- Hollow spindle that turns a glass vapour tube, 22 h9, passing right through it. x runs toward the flask from the head's tilt axis, in millimetres.
- Bearings: two 6007 (35 x 62 x 14), x -42 to -28 and 14 to 28. The second goes on from the flask's end.
- Tube guide: polymer bush, 25 outside, 15 long, its end at x -44.
- Belt pulley: bore 34.95, x 28 to 48, with a 4 x 4 x 14 key and a 35 mm circlip.
- Hand collar: bore 35.2, x 51 to 62; radial M3 screw at x 55.5.
- Lock ring: thread 34 x 3 from x 67. In a 60° turn it drives a slit insert into the hub, to close on the tube. The insert's cone is 28 across at x 78, 30° to the axis.
- Flask: 30 N at x 210. Drive: 0.75 Nm, 300 rpm.
- Water, ethanol and acetone may reach it.
- 3,000 a year.

Bearings, pulley and collar slide on over the ends of this spindle, and that sets its diameters.

- The nose thread is 34 mm, so the 35 mm bearing, the pulley and the collar pass over it. Behind it a 30 mm relief lets the thread run out.
- A 40 mm shoulder, 42 mm long, spaces the bearings. Their centres are 56 mm apart, so the flask loads the front one with 30 x 245 / 56 = 131 N and the rear one with 30 x 189 / 56 = 101 N.
- The bore is 22.5 mm. The tube has 0.25 mm all round and rests only in the guide and the insert.
- The mouth is a 30° cone. A 60° turn at 3 mm pitch moves the insert 0.5 mm and closes it by 0.5 x tan 30° = 0.29 mm on the radius.

It is turned in stainless 303, which cuts well and needs no coating that bearings or solvent could damage. The keyway is milled; the collar's screw hole is drilled and tapped.

CAD program (build123d, mm):

```python
"""Hub. Its Z axis is the brief's x, with the same origin."""

from math import radians, tan
from build123d import *

LEFT = (-1, 0, 0)
CUT = Mode.SUBTRACT
PITCH = {3: 0.5, 4: 0.7, 5: 0.8, 6: 1, 8: 1.25, 10: 1.5}
CARRIER_X = (-54, 28)
BEARING_BORE = 35
BEARING_W = 14
BEARINGS_X = (-42, 14)
TUBE_D = 22
HUB_X = (-44, 78)
NOSE_D = 34
CONE_D = 28
CONE_ANGLE = 30
GUIDE_D = 25
GUIDE_L = 15
KEY_X = 38
KEY_L = 14
KEY_W = 4
CIRCLIP_X = 48
COLLAR_SCREW_X = 55.5


def spin(corners, mode=Mode.ADD, at=Location()):
    """Revolves (r, z) corners about Z."""
    with BuildSketch(Plane(at * Plane.XZ.location)) as section:
        Polygon(*corners, align=None)
    revolve(section.sketch, Axis.Z.located(at), mode=mode)


def pad(at, size, height, draft=0, r=0, mode=Mode.ADD):
    """A rectangular feature that stands on the location at, or hangs under it if its height is negative."""
    with BuildSketch(Plane(at)) as outline:
        RectangleRounded(*size, r) if r else Rectangle(*size)
    extrude(outline.sketch, height, taper=draft, mode=mode)


def drilled(at, along, d, depth):
    return {"at": at, "along": along, "d": d, "depth": depth}


def tapped(at, along, m, depth):
    return drilled(at, along, round(m - PITCH[m] + 0.01, 1), depth + 3 * PITCH[m]) | {"tap": m, "tap_depth": depth}


def drill(holes):
    for h in holes:
        r, wide = h["d"] / 2, h.get("tap", h.get("ream", h["d"])) / 2
        deep = h.get("tap_depth", h["depth"])
        corners = [(0, 0), (wide, 0), (wide, deep), (r, deep), (r, h["depth"]), (0, h["depth"] + 0.6 * r)]
        spin(dict.fromkeys(corners), CUT, toward(h["at"], h["along"]))


def toward(at, direction):
    return Plane(origin=at, z_dir=direction).location


HUB_BORE = TUBE_D + 0.5
CONE_X = HUB_X[1] - (CONE_D - HUB_BORE) / 2 / tan(radians(CONE_ANGLE))
SEAT_R, SHOULDER_R, NOSE_X = BEARING_BORE / 2 + 0.005, 20, 66
HUB_PROFILE = [(SEAT_R - 0.5, HUB_X[0]), (SEAT_R, HUB_X[0] + 1), (SEAT_R, BEARINGS_X[0] + BEARING_W), (SHOULDER_R, BEARINGS_X[0] + BEARING_W),
               (SHOULDER_R, BEARINGS_X[1]), (SEAT_R, BEARINGS_X[1]), (SEAT_R, CARRIER_X[1]), (SEAT_R - 0.05, CARRIER_X[1] + 1), (SEAT_R - 0.05, CIRCLIP_X),
               (SEAT_R - 1, CIRCLIP_X), (SEAT_R - 1, CIRCLIP_X + 1.6), (SEAT_R - 0.05, CIRCLIP_X + 1.6), (SEAT_R - 0.05, NOSE_X - 6), (15, NOSE_X - 6),
               (15, NOSE_X), (NOSE_D / 2, NOSE_X), (NOSE_D / 2, HUB_X[1] - 2), (15, HUB_X[1])]
GUIDE_SEAT = [(GUIDE_D / 2 + 0.5, HUB_X[0]), (GUIDE_D / 2, HUB_X[0] + 0.5), (GUIDE_D / 2, HUB_X[0] + GUIDE_L), (HUB_BORE / 2, HUB_X[0] + GUIDE_L)]
HUB_HOLES = [tapped((BEARING_BORE / 2, 0, COLLAR_SCREW_X), LEFT, 3, 8)]

with BuildPart() as hub:
    spin([*GUIDE_SEAT[::-1], *HUB_PROFILE, (CONE_D / 2, HUB_X[1]), (HUB_BORE / 2, CONE_X)])
    pad(Pos(BEARING_BORE / 2 - 2.5, 0, KEY_X) * Rot(0, 90, 0), (KEY_L, KEY_W), 4, r=1.99, mode=CUT)
    drill(HUB_HOLES)

result = hub.part
```
